Silicone at 0.7 MPa leaves the valve through this fitting, and disposable plastic tips are changed on it daily. At its upper end it screws into a G1/4 port, tapped to 15 mm from the port's face; the first 3 mm is a plain pocket, 14.5 mm across, for a seal. A moving valve head comes within 19.4 mm of that face. At its lower end it must carry the 15 mm sealant cartridge thread, 3 mm pitch, right-handed, on which a nut 12 mm high pulls the tip's flange against the end face. The flange is 11 mm across and 0.5 to 3 mm thick, and the tip's entry bore is 6.9 mm. Ordinary spanners tighten the fitting to 10 N m. Plan for 1,500 a year.

Daily tip changes would wear a soft thread, so I choose 303 stainless, turned, with the coarse thread cut on the bar.

That thread is 15 mm over a 13 mm root and 16.5 mm long, so the nut never reaches the hexagon. A nose, 6.7 mm across and 3 mm long, centres the tip, and the flat end round it seals on the flange. A relief lets the threading tool run out.

The G1/4 stud is 12 mm long and stays 7.4 mm clear of the valve head. Its neck is 11.3 mm, which leaves 1.6 mm in the port's pocket for an O-ring of 2 mm cord: 20 % squeeze.

The bore is 8 mm for most of the length, to spare pressure with thick glue, and narrows to 5 mm only near the nose. The neck keeps 1.65 mm of wall. The hexagon is 17 mm across flats and 5 mm high.

The part in build123d (millimetres):

```python
"""Outlet, upper end up. z = 0 is the end face that seals on the tip's flange; the port's face lies at z = 21.5, on top of the hexagon."""

from math import radians, tan
from build123d import *

LEAD = 0.5                                   # lead-in chamfers
TAN30 = tan(radians(30))
POINT = tan(radians(20))                     # height of a 140 degree drill point for each mm of radius
PIPE_THREAD = (13.157, 1.337)
HEX_AF, OUTLET_HEX_D, OUTLET_HEX_H = 17, 18.8, 5
TIP_THREAD_D, TIP_ROOT_D, TIP_PITCH, TIP_THREAD_L = 15, 13, 3, 16.5       # 15 x 3 sealant cartridge thread
TIP_GROOVE_W, TIP_GROOVE_Z, TIP_RELIEF_W = 0.9, 2.6, 2.5                  # straight flanks and a relief for the threading tool
OUTLET_STUD_L, OUTLET_RELIEF_D, OUTLET_RELIEF_W = 12, 11.3, 2.65          # the stud length of ISO 1179
OUTLET_NOSE_D, OUTLET_NOSE_L, OUTLET_BORE_D = 6.7, 3, 5
OUTLET_THROAT_D, OUTLET_THROAT_Z = 8, 6
OUTLET_SHOULDER = TIP_THREAD_L + OUTLET_HEX_H
OUTLET_TOP = OUTLET_SHOULDER + OUTLET_STUD_L
TIP_RELIEF = (TIP_ROOT_D - 0.2, TIP_THREAD_L - TIP_RELIEF_W, TIP_RELIEF_W)
OUTLET_RELIEF = (OUTLET_RELIEF_D, OUTLET_SHOULDER, OUTLET_RELIEF_W)


def land(d, z0, z1, below=0.0, above=0.0, slope=1.0):
    """Outline points (diameter, z) of a turned step, chamfered at its lower and upper end; slope is radial over axial."""
    start = [(d - 2 * below * slope, z0), (d, z0 + below)] if below else [(d, z0)]
    return start + ([(d, z1 - above), (d - 2 * above * slope, z1)] if above else [(d, z1)])


def hollow(d, z0, z1, below=0.0, above=0.0, slope=1.0):
    """The same for a bore, whose chamfers open outward."""
    return land(d, z0, z1, below, above, -slope)


OUTLET_SPOUT = [*land(OUTLET_NOSE_D, -OUTLET_NOSE_L, 0, below=LEAD, slope=TAN30), *land(TIP_THREAD_D, 0, TIP_THREAD_L, below=(TIP_THREAD_D - TIP_RELIEF[0]) / 2)]
OUTLET_COLLAR = [*land(OUTLET_HEX_D, TIP_THREAD_L, OUTLET_SHOULDER, below=LEAD, slope=1 / TAN30), *land(PIPE_THREAD[0], OUTLET_SHOULDER, OUTLET_TOP, above=2 * LEAD)]
OUTLET_BORE = [*hollow(OUTLET_BORE_D, -OUTLET_NOSE_L, OUTLET_THROAT_Z - (OUTLET_THROAT_D - OUTLET_BORE_D) / 2 * POINT), *hollow(OUTLET_THROAT_D, OUTLET_THROAT_Z, OUTLET_TOP)]


def section(points):
    """A closed sketch in the XZ plane through points (diameter, z)."""
    with BuildSketch(Plane.XZ) as sketch:
        with BuildLine():
            Polyline([(d / 2, z) for d, z in points], close=True)
        make_face()
    return sketch.sketch


def half(outline):
    """The sketch between an outline and the axis."""
    return section([(0, outline[0][1])] * (outline[0][0] > 0) + outline + [(0, outline[-1][1])] * (outline[-1][0] > 0))


def groove(sizes, open_to):
    """The sketch of a square groove, from its root to the diameter open_to."""
    root, z, width = sizes
    return section([(root, z), (open_to, z), (open_to, z + width), (root, z + width)])


def thread_turn(root_d, open_d):
    """One right-hand turn of the cartridge thread's 60 degree groove, starting on +X at z = 0."""
    flare = TIP_GROOVE_W / 2 + abs(open_d - root_d) / 2 * TAN30
    shape = section([(root_d, -TIP_GROOVE_W / 2), (open_d, -flare), (open_d, flare), (root_d, TIP_GROOVE_W / 2)])
    with BuildPart(mode=Mode.PRIVATE) as turn:
        with BuildLine() as path:
            Helix(TIP_PITCH, TIP_PITCH, root_d / 2)
        sweep(shape, path.line, is_frenet=True)
    return turn.part


def hexagon(across, z, height):
    """A hexagonal prism with a corner on +X."""
    with BuildPart(mode=Mode.PRIVATE) as prism:
        with BuildSketch(Plane.XY.offset(z)):
            RegularPolygon(across / 2, 6, major_radius=False)
        extrude(amount=height)
    return prism.part


turn = thread_turn(TIP_ROOT_D, TIP_THREAD_D + 0.4)
with BuildPart() as outlet:
    revolve(half(OUTLET_SPOUT))
    for lead in range(-1, 5):
        with Locations((0, 0, TIP_GROOVE_Z + lead * TIP_PITCH)):
            add(turn, mode=Mode.SUBTRACT)
    revolve(half(OUTLET_COLLAR))
    add(hexagon(HEX_AF, -OUTLET_NOSE_L, OUTLET_NOSE_L + OUTLET_TOP), mode=Mode.INTERSECT)
    revolve(groove(TIP_RELIEF, HEX_AF), mode=Mode.SUBTRACT)
    revolve(groove(OUTLET_RELIEF, HEX_AF), mode=Mode.SUBTRACT)
    revolve(half(OUTLET_BORE), mode=Mode.SUBTRACT)

result = outlet.part
```
